Needed 200,000 times a year, the front guard of a handheld fan keeps fingers out and also clamps the head's two rings together. Take the seam between the rings as datum. The front ring offers a seat 84.7 mm across, narrowed to 84 mm by six ribs, with a ledge 7.4 mm ahead of the seam. The ledge is 1.4 mm thick and has an 81.7 mm bore, which seven notches, 7.2° wide at the lugs' angles, open to 84.6 mm for the guard's arms. Behind it the rings leave the barbs a bore of at least 85.6 mm. Snap lugs reach in to an 84.5 mm circle (84.3 mm at the ledge). Three on the front ring, at 90°, 210° and 330°, have their catching edge 1.5 mm ahead of the seam; four on the rear ring, at 44°, 136°, 227° and 313°, have it 2 mm behind. The impeller, 78.6 mm across, reaches 5.7 mm ahead (its 31 mm hub 6.5 mm) and needs 1.5 mm of air. No 7 mm rod may pass. The guard is snapped on once, from the front.

Thirty straight ribs, 1.4 mm wide, would leave 7.7 − 1.4 = 6.3 mm at the edge of the 73.6 mm opening. That is little margin against a soft finger. As arcs that cross the edge at about 47°, they leave about 4 mm. A cap 22.6 mm across closes the centre, where the ribs would run together.

Seven arms reach back from the rim, with barbs that overhang their lugs by 0.5 mm. The barbs' catching faces slope at 30° and are set 0.04 mm too tight, so they spring against the lugs and draw both rings together.

I mould it in ABS. The short arms are 1.15 mm thick and 6.15 mm long and must bend 0.6 mm past the lugs' front ends, which strains them by 1.5 × 1.15 × 0.6 / 6.15² = 2.7%. That is acceptable once, not for repeated opening. The long arms see 0.9%.

The barbs stand outside the 84 mm rim, so tool steel reaches them from the front and no slide is needed.

The part in FreeCAD (millimetres):

```python
"""Grille. Rim, centre cap and spiral ribs."""

import math
import FreeCAD as App
import Part
from FreeCAD import Vector

WALL, DRAFT, LONG_DRAFT = 1.6, 1, 0.6
LEDGE_R = 40.85
LEDGE = 7.4
LAP = 1.4
CATCH_R = 42.25
CATCH_T = 2
GRILLE_R, OPENING_R, CAP_R, CAP_TOP, RIM_TOP = 42, 36.8, 11.3, 13.6, 11.4
RIBS, RIB_W, RIB_T, RIB_R, RIB_OFF = 30, 1.4, 2.9, 31.6, 27.6  # arcs of RIB_R, centred RIB_OFF from the axis
RIB_FROM, RIB_ARC, RIB_PHASE, RIB_Z, RIB_FALL = 18, 61, 1, 11.4, 2.7
BARS = 35
SPOKE_ARC = 14
BAR_ANGLES = [SPOKE_ARC / 2 - 90 + k * (360 - SPOKE_ARC) / (BARS - 1) for k in range(BARS)]
SHORT_HOOKS = [90, 210, 330]  # catch in the front ring
LONG_HOOKS = [(BAR_ANGLES[k] + BAR_ANGLES[k + 1]) / 2 for k in range(3, BARS, 9)]  # hold the rear ring to the front one
HOOK_W, HOOK_ARC, BARB_R, BARB_L = 4.8, 7.2, 42.75, 2.5
RAMP, HOOK_PULL = 30, 0.04  # the barbs' sloping faces spring against their lugs and draw the head tight
HOOKS = [(SHORT_HOOKS, LAP + 0.1 + HOOK_PULL), (LONG_HOOKS, HOOK_PULL - CATCH_T)]

ORIGIN, AXIS = Vector(0, 0, 0), Vector(0, 0, 1)


def slope(degrees):
    return math.tan(math.radians(degrees))


def about(body, angles):
    return [body.rotated(ORIGIN, AXIS, angle) for angle in angles]


def turned(points, arc=360, rounds=()):
    """A section of (radius, z) points revolved about z, centred on +x; rounds: (point, radius)."""
    corners = [Vector(r, 0, z) for r, z in points]
    bends = [(corner, corner, corner) for corner in corners]
    for index, radius in rounds:
        corner = corners[index]
        back = (corners[index - 1] - corner).normalize()
        ahead = (corners[(index + 1) % len(corners)] - corner).normalize()
        half = back.getAngle(ahead) / 2
        reach = radius / math.tan(half)
        middle = corner + (back + ahead).normalize() * (radius / math.sin(half) - radius)
        bends[index] = (corner + back * reach, middle, corner + ahead * reach)
    rounded = [index for index, radius in rounds]
    edges = []
    for index, (enter, middle, leave) in enumerate(bends):
        edges.append(Part.LineSegment(bends[index - 1][2], enter).toShape())
        if index in rounded:
            edges.append(Part.Arc(enter, middle, leave).toShape())
    ring = Part.Face(Part.Wire(edges)).revolve(ORIGIN, AXIS, arc)
    return ring.rotated(ORIGIN, AXIS, -arc / 2 if arc < 360 else 90)


def wound(section, rise, arc):
    """A (radius, z) section swept about z through arc degrees while it rises."""
    middle = section.Center
    helix = Part.makeHelix(rise * 360 / arc, rise, middle.x)
    helix.translate(Vector(0, 0, middle.z))
    return helix.makePipeShell([Part.Wire(section.toShape())], True, True)


def hook(catch):
    """A snap arm on the grille's rim; its barb's ramp meets the lug's edge at z = catch"""
    arm_r = GRILLE_R + (LEDGE - catch) * slope(LONG_DRAFT)
    root, crest = [catch + (CATCH_R - r) * slope(RAMP) for r in (arm_r, BARB_R)]
    foot = crest - BARB_L
    arm = turned([(LEDGE_R, LEDGE), (LEDGE_R + 0.2, foot), (GRILLE_R, foot), (BARB_R, crest - 0.5), (BARB_R, crest), (arm_r, root), (GRILLE_R, LEDGE)], HOOK_ARC)
    x, top_y = GRILLE_R - HOOK_W / 2, HOOK_W / 2
    foot_y = top_y - (LEDGE - foot) * slope(DRAFT)
    outline = Part.makePolygon([Vector(x, -top_y, LEDGE), Vector(x, -foot_y, foot), Vector(x, foot_y, foot), Vector(x, top_y, LEDGE), Vector(x, -top_y, LEDGE)])
    sides = Part.Face(outline).extrude(Vector(HOOK_W, 0, 0))
    return arm.common(sides)


inner, under = LEDGE_R, RIB_Z - RIB_T / 2 - 0.4
centre = Vector(RIB_R, 0, RIB_Z - RIB_FALL)
section = Part.Ellipse(centre + Vector(0, 0, RIB_T / 2), centre + Vector(RIB_W / 2, 0, 0), centre)
rib = wound(section, RIB_FALL, RIB_ARC).rotated(ORIGIN, AXIS, 90 - RIB_FROM - RIB_ARC).translated(Vector(0, -RIB_OFF, 0))

rim = turned([(OPENING_R, LEDGE - 0.2), (OPENING_R + 1.6, LEDGE - 0.2), (OPENING_R + 1.7, LEDGE + 1.4), (inner - 0.1, RIM_TOP - 1.9), (inner, LEDGE), (GRILLE_R, LEDGE),
              (GRILLE_R - 0.08, RIM_TOP + 0.2), (OPENING_R, RIM_TOP - 1.2)], rounds=[(6, 0.9), (7, 0.4)])
cap = turned([(0, CAP_TOP), (0, CAP_TOP - WALL), (CAP_R - WALL, CAP_TOP - WALL), (CAP_R - WALL + 0.1, under), (CAP_R, under), (CAP_R - 0.1, CAP_TOP)], rounds=[(2, 0.5), (5, 0.7)])
grille = rim.fuse([cap] + about(rib, [RIB_PHASE + k * 360 / RIBS for k in range(RIBS)]))
for angles, catch in HOOKS:
    grille = grille.fuse(about(hook(catch), angles))

result = grille.removeSplitter()
Part.show(result)
```
